- Seals the joint between a motor's rear housing and its removable cover against dust and splashes; oil mist and heat from the motor reach it too.
- The joint is flat. Metal stops on the cover hold it 1.2 mm open.
- Datum: shaft axis, y up. Outer edge of the joint: 126 mm square on the cover, 125.2 mm on the housing, corners recessed to 40 mm from the axis.
- Inner edge on the housing: 59 mm from the axis at the sides and bottom, 57.6 mm at the top, with inner corners recessed to 34.5 mm, radius 12.5 mm. On the cover: 59.8 mm on all four sides, with inner corners recessed to 36.8 mm.
- Eight screw bosses, 11.6 mm across on the housing and 14 mm on the cover, interrupt the inner edge at (±55, ±31.5) and (±31.5, ±55).
- The stops, 8 mm across, pass through at (55, 31.5) and its quarter turns. The other four bosses have open wells that must be covered.
- 10,000 a year.

The joint is flat and its gap is fixed, so a flat gasket cut by a steel-rule die is enough. FKM stands the oil and heat.

Thickness is the main choice: 1.5 mm in a 1.2 mm gap gives 20 % squeeze.

The outer edge stays 0.7 mm inside the cover's and 0.3 mm inside the housing's, so the rubber does not show or catch when pressed. That leaves a band 3.3 mm wide at the sides and 4.7 mm at the top. The cover's rim presses only the outer 2.5 mm of either, still more than the narrowest place at the stops. The inner edge follows the room and its bosses.

Four holes of 8.4 mm clear the stops by 0.2 mm all round and also locate the gasket during assembly. The narrowest band is 1.6 mm, between such a hole and the room. At the other four bosses the sheet has no hole, and closes the wells.

The part in CadQuery (millimetres):

```python
"""Cover gasket."""

import cadquery as cq

HALF = 63                        # half the square
NOTCH_R = 10                     # root radius of the corner recesses
TAIL_NOTCH, TAIL_EDGE_R = 40, 4.5       # corner recesses on housing and cover: their walls from the axis, edge radius
GASKET_T = 1.5
WALL, TOP_WALL, ROOM_ROOT, ROOM_FILLET = 4, 5.4, 12.5, 2        # the top wall carries a receptacle
ROOM_NOTCH, SCREW_BOSS_D = 34.5, 11.6    # inside of the corner recesses, from the axis; bosses round the screws
LOBE = (55, 31.5)                        # screw places beside the corner recesses
TIE_HOLES = [(LOBE[0], LOBE[1]), (-LOBE[1], LOBE[0]), (-LOBE[0], -LOBE[1]), (LOBE[1], -LOBE[0])]
SPARE_HOLES = [(-x, y) for x, y in TIE_HOLES]
COVER_COLLAR_D = 8
GASKET_HOLE = COVER_COLLAR_D + 0.4


def cross(wide, wall, low, high):
    """A plate with four recessed corners, their walls at wall from the axis."""
    return (
        cq.Workplane("XY")
        .rect(2 * wide, 2 * wall)
        .extrude(GASKET_T)
        .union(
            cq.Workplane("XY")
            .center(0, (high - low) / 2)
            .rect(2 * wall, high + low)
            .extrude(GASKET_T)
        )
    )


def roots(wall):
    """Selects the root edges of the recessed corners."""
    return cq.selectors.BoxSelector((-wall - 1, -wall - 1, -1), (wall + 1, wall + 1, GASKET_T + 1))


def outline(notch, edge, inset):
    """The body's section: a square with four recessed corners, less inset all round."""
    half, wall = HALF - inset, notch - inset
    return (
        cross(half, wall, half, half)
        .edges("|Z").edges(roots(wall)).fillet(NOTCH_R + inset)
        .edges("|Z").edges(">X or <X or >Y or <Y").fillet(edge - inset)
    )


def at_boss(e):
    """True for the edges where a screw boss meets the wall of the room."""
    x, y = abs(e.Center().x), abs(e.Center().y)
    return max(x, y) > ROOM_NOTCH + ROOM_ROOT + 0.1 and min(x, y) > ROOM_NOTCH / 2


def room(bosses):
    """The room inside the housing: it follows the outside, less a boss at each screw."""
    bay = HALF - WALL
    return (
        cross(bay, ROOM_NOTCH, bay, HALF - TOP_WALL)
        .edges("|Z").edges(roots(ROOM_NOTCH)).fillet(ROOM_ROOT)
        .cut(cq.Workplane("XY").pushPoints(bosses).circle(SCREW_BOSS_D / 2).extrude(GASKET_T))
        .edges("|Z").filter(at_boss).fillet(ROOM_FILLET)
    )


result = (
    outline(TAIL_NOTCH, TAIL_EDGE_R, 0.7)
    .cut(room(TIE_HOLES + SPARE_HOLES))
    .cut(cq.Workplane("XY").pushPoints(TIE_HOLES).circle(GASKET_HOLE / 2).extrude(GASKET_T))
)
```
